Each powered leg of a gait trainer hangs on a shaft between two 6204 bearings (20 x 47 x 14 mm). I need the housing that holds one bearing in its plate. There are four in a machine, so 1000 a year.

The plate is 6 mm thick, with a 56.2 mm hole and four M6 threads on a 68 mm circle. The housing goes in from the leg's side. The bearing's face toward the leg must stand 5 mm proud of the plate. The inner rings are fixed on the shaft, so the two outer rings must stop the leg sideways without being squeezed between the plates.

With a patient standing on one foot, the worse bearing takes 2.1 kN radially. The shaft only rocks, up to 30 times a minute, inside a dry, closed box.

The housing must centre the bearing, stop it axially and bolt to a thin plate. A flanged ring turned from 6061-T6 bar does all three, and aluminium saves mass. The bearing presses on its seat with only 2100 / (47 x 14) = 3.2 MPa.

The 56 mm body centres in the plate's hole and leaves a 4.5 mm wall round the seat. The flange is 80 mm across, to take the screws on their 68 mm circle, and 5 mm thick, which puts the bearing's face where it is wanted.

The seat is bored to 47 H7 and 14.15 mm deep. That leaves 0.15 mm before the lip, so the two housings cannot squeeze the bearings, yet the lip stops the leg sideways. The lip's 41 mm bore bears on the outer ring only. The four 6.6 mm holes are drilled in a jig.

CAD program (build123d, mm):

```python
"""Bearing housing."""

from functools import cache
from math import cos, radians, sin
from build123d import *

Z = Vector(0, 0, 1)
ON_BASE = (Align.CENTER, Align.CENTER, Align.MIN)
CLEAR = {3: 3.4, 4: 4.5, 5: 5.5, 6: 6.6, 8: 9, 10: 11, 12: 13}  # clearance holes, ISO 273
WIDTH = 850
BEARING = (20, 47, 14)  # 6204
BEARING_SEAT = BEARING[1] + 0.01
BEARING_FLOAT = 0.15
HOUSING_D, HOUSING_L, HOUSING_FLANGE, HOUSING_PCD, HOUSING_LIP_D = 56, 18, (80, 5), 68, 41


def along(point, way, across=None):
    """A place whose z points along way."""
    return Plane(origin=point, x_dir=across, z_dir=way).location


def polar(centre, r, angle):
    return (centre[0] + r * cos(radians(angle)), centre[1] + r * sin(radians(angle)))


def bolt_circle(centre, pcd):
    return [polar(centre, pcd / 2, a) for a in (45, 135, 225, 315)]


def outline(*points):
    """A polygon of (x, y) or (x, y, corner radius)."""
    with BuildSketch() as sketch:
        Polygon(*[p[:2] for p in points], align=None)
        for p in points:
            if len(p) > 2:
                fillet(sketch.vertices().sort_by_distance(p[:2])[0], p[2])
    return sketch.sketch


def spun(*profile):
    """Revolves (r, z) points about z."""
    revolve(Plane.XZ * outline(*profile), Axis.Z)


def holes(d, spots, way, depth=None):
    """Holes along way: through all, or from each spot to a depth."""
    with Locations(*[along(spot, way) for spot in spots]):
        Cylinder(d / 2, depth or 2 * WIDTH, align=ON_BASE if depth else Align.CENTER, mode=Mode.SUBTRACT)


SEAT_DEPTH = BEARING[2] + BEARING_FLOAT


@cache
def make_bearing_housing():
    """The seat opens at z = 0."""
    seat, body, lip, (flange, flange_t) = BEARING_SEAT / 2, HOUSING_D / 2, HOUSING_LIP_D / 2, HOUSING_FLANGE
    with BuildPart() as housing:
        spun((seat + 0.5, 0), (flange / 2, 0), (flange / 2, flange_t), (body, flange_t), (body, HOUSING_L - 0.5), (body - 0.5, HOUSING_L),
             (lip, HOUSING_L), (lip, SEAT_DEPTH), (seat, SEAT_DEPTH), (seat, 0.5))
        holes(CLEAR[6], bolt_circle((0, 0), HOUSING_PCD), Z)
    return housing.part


result = make_bearing_housing()
```
